Potting resin has to be held around the foot of an upright inductor, where its wire ends wrap round the pins, and the holder stays on the circuit board afterwards as insulation. The inductor's foot measures 19.4 x 18 mm. From its centre, four 1 mm pins at x ±2, y ±7.5 mm reach 4.2 mm below the foot and pass through a 1.6 mm board, beyond which at least 1 mm must show for soldering. Bare wire ends reach 4.3 mm above the foot. Expect 110 °C at the coil and a short soldering heat from below; the material must be flame retardant. We use 2,000 a year.

The holder is an open cup, moulded in flame-retardant PBT with 30% glass, which withstands the coil's heat and the soldering.

The pins limit the floor. At 1 mm thick, 4.2 - 1 - 1.6 leaves 1.6 mm of pin to solder. Four 1.3 mm holes leave 0.15 mm round each pin, narrow enough to hold back a thick resin.

The cup is 9 mm high, so its walls rise 8 mm above the floor and the resin can cover the 4.3 mm of bare wire ends. The rim measures 23.4 x 24.4 mm outside. At the floor the inside is about 20.3 x 21.3 mm, which leaves 0.46 mm beside the foot in x and 1.7 mm in y. The 0.4 mm radius round the floor therefore stays clear of the foot.

Inside and outside taper alike at 1°, so the wall keeps an even 1.4 mm and the cup leaves its mould core freely.

The part in FreeCAD (millimetres):

```python
"""Inductor case."""

import math

import FreeCAD as App
import Part
from FreeCAD import Vector

DRAFT = 1
CASE_FLOOR = 1
PIN_HOLE = 1.3
WOUND_PINS = [(-2, -7.5), (2, -7.5), (2, 7.5), (-2, 7.5)]
CASE, CASE_H, CASE_WALL = (23.4, 24.4), 9, 1.4


def rounded_rectangle(w, h, r, z):
    x, y = w / 2 - r, h / 2 - r
    centres = [(x, y), (-x, y), (-x, -y), (x, -y)]
    arcs = [
        Part.makeCircle(r, Vector(cx, cy, z), Vector(0, 0, 1), 90 * i, 90 * (i + 1))
        for i, (cx, cy) in enumerate(centres)
    ]
    edges = []
    for i, arc in enumerate(arcs):
        following = arcs[(i + 1) % 4]
        start = arc.valueAt(arc.LastParameter)
        end = following.valueAt(following.FirstParameter)
        edges += [arc, Part.makeLine(start, end)]
    return Part.Wire(edges)


def drafted_block(w, h, r, z0, z1):
    """Rounded block of full size at z1, narrowing down to z0."""
    inset = (z1 - z0) * math.tan(math.radians(DRAFT))
    bottom = rounded_rectangle(w - 2 * inset, h - 2 * inset, r - inset, z0)
    top = rounded_rectangle(w, h, r, z1)
    return Part.makeLoft([bottom, top], True, True)


def rod(d, z0, z1, at=(0, 0)):
    return Part.makeCylinder(d / 2, z1 - z0, Vector(at[0], at[1], z0))


case = drafted_block(*CASE, 2, 0, CASE_H)
case = case.cut(
    drafted_block(CASE[0] - 2 * CASE_WALL, CASE[1] - 2 * CASE_WALL, 0.8, CASE_FLOOR, CASE_H)
)
floor_edges = [
    e for e in case.Edges if all(abs(v.Z - CASE_FLOOR) < 1e-4 for v in e.Vertexes)
]
case = case.makeFillet(0.4, floor_edges)
case = case.cut([rod(PIN_HOLE, 0, CASE_FLOOR, p) for p in WOUND_PINS])

result = case
Part.show(result)
```
